To refill a pellet bin on a machine's rear wall, the user lifts off its lid by hand and draws it away to the rear. Taking the wall's face and the bin's centreline as datum, the rim is 800 mm wide and reaches 108 mm out; a fixed hot-air pipe, 35 mm across, goes down into the bin on the centreline, 65 mm from the wall, and a blower hangs 47 mm above the rim. The drying air, 900 L/min and damp, has to leave at the top, dust should stay out, and a separate strip 15 mm deep will hang from the lid inside the bin's rear wall to keep it in place; 60 a year.

The pipe stays when the lid goes, so a round hole will not do. I cut a slot 37 mm wide from the wall edge to just past the pipe. The lid lifts 15 mm to free its strip, which the 47 mm under the blower allows, and then slides off to the rear. The open part of the slot, about 19 cm² behind and round the pipe, lets out the damp air at some 8 m/s.

Stainless 304, 1.5 mm thick, stands the damp. Flanges 20 mm deep turn down at the rear and both ends, with 1.5 mm of play round the rim, and stiffen a sheet over 800 mm long. The wall side has none, since it would foul the bin's back. At each end the flange turns out again by 20 mm as a grip, so both hands lift it level.

The model, in CadQuery:

```python
"""Bin lid, drawn where it lies on the machine: x runs to the rear and z up.
The wall's face is at x = 850, the bin's centreline at y = -890 and its rim at z = 1640."""

import cadquery as cq

T = 1.5
BODY = 850
BIN_X = 958
BIN_Y = -890
BIN_W = 800
BIN_Z = (563, 902, 1640)
LANCE_X = 915
LANCE_D = 35
LID_GRIP = 20

BIN_EDGE = (BIN_Y - BIN_W / 2, BIN_Y + BIN_W / 2)

R = 2 * T  # outer bend radius, the inner one is T
HEIGHT = 20  # of the flanges
INSET = 4  # of the flanges at the lid's corners
LAP = 10  # the flange profiles reach this far into the top
FRONT, REAR = BODY + 2, BIN_X + 3
SIDE = BIN_EDGE[1] + 3
TOP = BIN_Z[2] + T

# flat top, up to where the bends begin
top = cq.Workplane("XY", origin=(FRONT, BIN_Y, BIN_Z[2])).box(
    REAR - R - FRONT, 2 * (SIDE - R - BIN_Y), T, centered=(False, True, False)
)

# rear flange
rear = (
    cq.Workplane("XZ", origin=(REAR, SIDE - INSET, TOP))
    .moveTo(-LAP, 0)
    .lineTo(-R, 0)
    .tangentArcPoint((R, -R))
    .lineTo(0, -HEIGHT)
    .lineTo(-T, -HEIGHT)
    .lineTo(-T, -R)
    .tangentArcPoint((-T, T))
    .lineTo(-LAP, -T)
    .close()
    .extrude(2 * (SIDE - INSET - BIN_Y))
)

# side flange with its grip turned outward
side = (
    cq.Workplane("YZ", origin=(FRONT + INSET, SIDE, TOP))
    .moveTo(-LAP, 0)
    .lineTo(-R, 0)
    .tangentArcPoint((R, -R))
    .lineTo(0, T - HEIGHT)
    .tangentArcPoint((T, -T))
    .lineTo(LID_GRIP, -HEIGHT)
    .lineTo(LID_GRIP, -HEIGHT - T)
    .lineTo(T, -HEIGHT - T)
    .tangentArcPoint((-R, R))
    .lineTo(-T, -R)
    .tangentArcPoint((-T, T))
    .lineTo(-LAP, -T)
    .close()
    .extrude(REAR - FRONT - 2 * INSET)
)

# slot for the lance, open to the wall
slot = (
    cq.Workplane("XY", origin=(BODY, BIN_Y, 0))
    .slot2D(2 * (LANCE_X - BODY) + LANCE_D + 2, LANCE_D + 2)
    .extrude(2 * BIN_Z[2])
)

result = (
    top.union(rear)
    .union(side)
    .union(side.mirror("XZ", (0, BIN_Y, 0)))
    .cut(slot)
)
```
